Job: insulate the rear end of a twelve-tooth stator stack, guide its coils, hold 24 terminal pins and carry the ring board that joins them. Quantity: 100,000 a year.

Heights count from the stack's end face. The teeth are 5.5 wide, from radius 22.4 to 33, round a 41 bore. Slot liners of 0.25 film stand 1.7 out. A notch in the stack's 74 mm outside, 3.2 wide and 1.4 deep, marks tooth one. Wire of 0.7 builds up to 2 mm at the tooth's neck and 3.7 at its root, and pulls with 15 N.

The pins are 1.0 x 7.5, at radius 34.5 and 7.5 degrees to each side of every tooth. A needle wraps three turns on each. The board, 1.6 thick, lies at 6.3 and has 1.85 holes at radius 34.5, at 60, 120, 180, 240 and 300 degrees. It needs holding until it is soldered and potted. The housing's bore is 74.5; coils reach 130 °C.

Two jobs share one ring here: guiding wire and carrying a board. Glass-filled PBT, injection moulded, withstands the winding's heat and can be melted for staking.

For the wire, each tooth has a 2.4 mm saddle that lifts the turns 0.7 above the film, and a 4.9 mm cheek at the bore. The outer ring holds the coil at the root.

Over the slots the ring is cut down to 4 mm in bays 13.6 wide. That leaves 2.3 mm under the board, enough for three turns of 0.7. The pins press into holes of 0.95, 2.8 deep, and stand 0.8 mm above the board for solder. The ring is 72 across, which leaves nearly 1 mm outside each hole.

Over the teeth the ring keeps its 6.3 mm and bears the board. Five studs of 1.6 pass it, and are melted into 2.8 mm heads. A part moulded with these heads wouldn't take the board, whose holes are 1.85. So the mould gives plain 1.6 studs, 4.05 mm tall above the ring: 1.6 to pass the board, and 2.8² x 0.8 / 1.6² = 2.45 to fill a head 0.8 high. No stud stands at tooth one, so the board fits at one angle only. A peg there, 3 wide, drops into the stack's notch.

CAD program (CadQuery, mm):

```python
"""Rear bobbin, as moulded. Its plain studs are melted over the board later."""

from math import cos, radians, sin, tan
import cadquery as cq

PLASTIC_DRAFT = 1
SLOTS = 12
STATOR_D = 74
STATOR_BORE = 41
TOOTH_W = 5.5
TOOTH_ROOT = 33
TOOTH_NECK = 22.4
INDEX_W, INDEX_DEPTH = 3.2, 1.4
FILM_PROUD = 1.7
REAR_BOBBIN_D = 72
BOBBIN_PLAY = 0.1
BOBBIN_CROWN = 2.4
BOBBIN_H = 6.3
INDEX_PEG_L, INDEX_PEG_T = 2, 1
TERMINAL_R = 34.5
TERMINAL_D = 1
TERMINAL_GRIP = 0.05
TERMINAL_SEAT, TERMINAL_DEPTH, TERMINAL_BAY = 4, 2.8, 13.6
STUD_D, STUD_HEAD_D, STUD_HEAD_H = 1.6, 2.8, 0.8
STUD_ANGLES = (60, 120, 180, 240, 300)  # uneven, so that the board goes on one way only
COIL_BUILD = (2, 3.7)  # three layers at the tooth's neck, six at its root
BOARD_T = 1.6
STUD_L = BOARD_T + STUD_HEAD_D**2 * STUD_HEAD_H / STUD_D**2  # passes the board and fills the melted head


def slope(angle):
    return tan(radians(angle))


def polar(r, angle):
    return r * cos(radians(angle)), r * sin(radians(angle))


TEETH = [360 / SLOTS * k for k in range(SLOTS)]
HALF_SLOT = 180 / SLOTS
STUD_PLACES = [polar(TERMINAL_R, angle) for angle in STUD_ANGLES]
TERMINAL_PLACES = [polar(TERMINAL_R, angle + side * HALF_SLOT / 2) for angle in TEETH for side in (-1, 1)]
WIRE_BEND = BOBBIN_CROWN - FILM_PROUD


def root_polygon(flat_r):
    """Corners of the polygon whose flats face the teeth."""
    return [polar(flat_r / cos(radians(HALF_SLOT)), angle + HALF_SLOT) for angle in TEETH]


def bobbin_body(outside_d):
    """A ring that lies on the core's end face, at z = 0, with a saddle and an inner cheek on each tooth."""
    bore, neck, half = STATOR_BORE / 2 + 0.3, TOOTH_NECK - BOBBIN_PLAY, TOOTH_W / 2 - BOBBIN_PLAY
    top = half - BOBBIN_CROWN * slope(PLASTIC_DRAFT)
    saddle = (
        cq.Workplane("YZ")
        .workplane(offset=neck - 0.7)
        .polyline([(-half, 0), (half, 0), (top, BOBBIN_CROWN), (-top, BOBBIN_CROWN)])
        .close()
        .extrude(TOOTH_ROOT - neck + 1.5)
        .edges("|X and >Z")
        .fillet(WIRE_BEND)
    )
    cheek = (
        cq.Workplane("XY")
        .polyline([(bore, -half - 0.8), (neck - 0.6, -half - 0.8), (neck, -half - 0.1), (neck, half + 0.1),
                   (neck - 0.6, half + 0.8), (bore, half + 0.8)])
        .close()
        .extrude(BOBBIN_CROWN + COIL_BUILD[0] + 0.5, taper=PLASTIC_DRAFT)
    )
    tooth = saddle.union(cheek)

    root = TOOTH_ROOT + BOBBIN_PLAY
    opening = (
        cq.Workplane("XY")
        .polyline(root_polygon(root))
        .close()
        .workplane(offset=BOBBIN_H)
        .polyline(root_polygon(root + BOBBIN_H * slope(PLASTIC_DRAFT)))
        .close()
        .loft(ruled=True)
    )
    ring = cq.Solid.makeCone(outside_d / 2, outside_d / 2 - BOBBIN_H * slope(PLASTIC_DRAFT), BOBBIN_H)
    bobbin = cq.Workplane(obj=ring).cut(opening)
    for angle in TEETH:
        bobbin = bobbin.union(tooth.rotate((0, 0, 0), (0, 0, 1), angle))
    return bobbin


def terminal_bobbin():
    """The same ring with seats for the terminal pins, and a peg for the stack's notch."""
    peg = STATOR_D / 2 - INDEX_DEPTH + BOBBIN_PLAY
    seat = cq.Workplane("XY").workplane(offset=TERMINAL_SEAT)
    # bays in which the needle circles the pins
    bays = (
        seat.polarArray(TERMINAL_R, HALF_SLOT, 360, SLOTS)
        .rect(7, TERMINAL_BAY)
        .extrude(BOBBIN_H, taper=-PLASTIC_DRAFT)
    )
    pins = seat.pushPoints(TERMINAL_PLACES).circle((TERMINAL_D - TERMINAL_GRIP) / 2).extrude(-TERMINAL_DEPTH)
    bobbin = bobbin_body(REAR_BOBBIN_D).cut(bays).cut(pins)
    for length, height in ((2 * INDEX_PEG_T, INDEX_PEG_L), (INDEX_PEG_T, -INDEX_PEG_L)):
        bobbin = bobbin.union(
            cq.Workplane("XY")
            .center(peg + INDEX_PEG_T - length / 2, 0)
            .rect(length, INDEX_W - 2 * BOBBIN_PLAY)
            .extrude(height)
        )
    return bobbin


studs = (
    cq.Workplane("XY")
    .workplane(offset=BOBBIN_H)
    .pushPoints(STUD_PLACES)
    .circle(STUD_D / 2)
    .extrude(STUD_L)
)

result = terminal_bobbin().union(studs)
```
